A thin curved cover, 340 mm long, extends forward from a moving tray. It needs a support along its rear edge. Heights count from the top of the adapter plate that carries the tray.

- The cover's underside lies 17 mm up. Three M3 screws come down through it in one line: one in the middle and one 142 mm to either side.
- The adapter plate is only 76 mm long. Two M4 screws come up through it in the same line, 25 mm to either side of the middle, and reach 7.5 mm past its top.
- The cover's folded rear flange has its inner face 6.7 mm behind the screw line.
- Sensor leads pass below the support, outside the adapter plate.
- A hand may press on the cover with 150 N, 69.5 mm in front of the screw line.

The support is held only over the middle 76 mm but must reach screws 142 mm out, so it works as two cantilevers. A plain bar of 6061, 10 mm wide and 17 mm high, is enough. With the whole 150 N level with an end screw, 104 mm beyond the plate, the bending moment is 15.6 N·m and the bending stress 32 MPa. Pressing 69.5 mm in front of the screw line, the hand also twists the bar with 10.4 N·m, which adds 26 MPa of shear. Together they come to at most 55 MPa, against a yield strength of about 240 MPa for 6061-T6.

The height is the gap to be filled. The 10 mm width leaves 1.7 mm to the cover's rear flange. It also sets the hold-down force: the hand tips the bar about its front edge with 150 x 64.5 = 9.7 N·m, so the two M4 screws share 1.9 kN across a 5 mm lever.

The bar is 296 mm long, 6 mm past each outer screw. Three M3 threads enter from above and two M4 from below, each 9 mm deep. They sit at different places along the bar, so none meet. Milling and tapping from both sides finish it.

CAD program (CadQuery, mm):

```python
"""Cover rail."""

import cadquery as cq

PITCH = {2: 0.4, 2.5: 0.45, 3: 0.5, 4: 0.7, 5: 0.8, 6: 1, 8: 1.25, 12: 1, 16: 1.5, 20: 1.5}
TAP_DRILL = {2.5: 2.05, 3: 2.5, 4: 3.3, 5: 4.2, 6: 5, 8: 6.8, 12: 11, 16: 14.5, 20: 18.5}
DECK_T = 17
FIX_YS = (-25, 25)
COVER_SCREW_YS = (-142, 0, 142)
COVER_RAIL_L, COVER_RAIL_W, COVER_RAIL_THREAD = 296, 10, 9


def tapped(body, face, points, size, depth):
    """A blind thread, drilled three pitches deeper."""
    return (
        body.faces(face)
        .workplane(origin=(0, 0, 0))
        .pushPoints(points)
        .hole(size, depth)
        .pushPoints(points)
        .hole(TAP_DRILL[size], depth + 3 * PITCH[size])
    )


rail = cq.Workplane("XY").box(COVER_RAIL_W, COVER_RAIL_L, DECK_T, centered=(True, True, False))
rail = tapped(rail, ">Z", [(0, y) for y in COVER_SCREW_YS], 3, COVER_RAIL_THREAD)
rail = tapped(rail, "<Z", [(0, y) for y in FIX_YS], 4, COVER_RAIL_THREAD)

result = rail
```
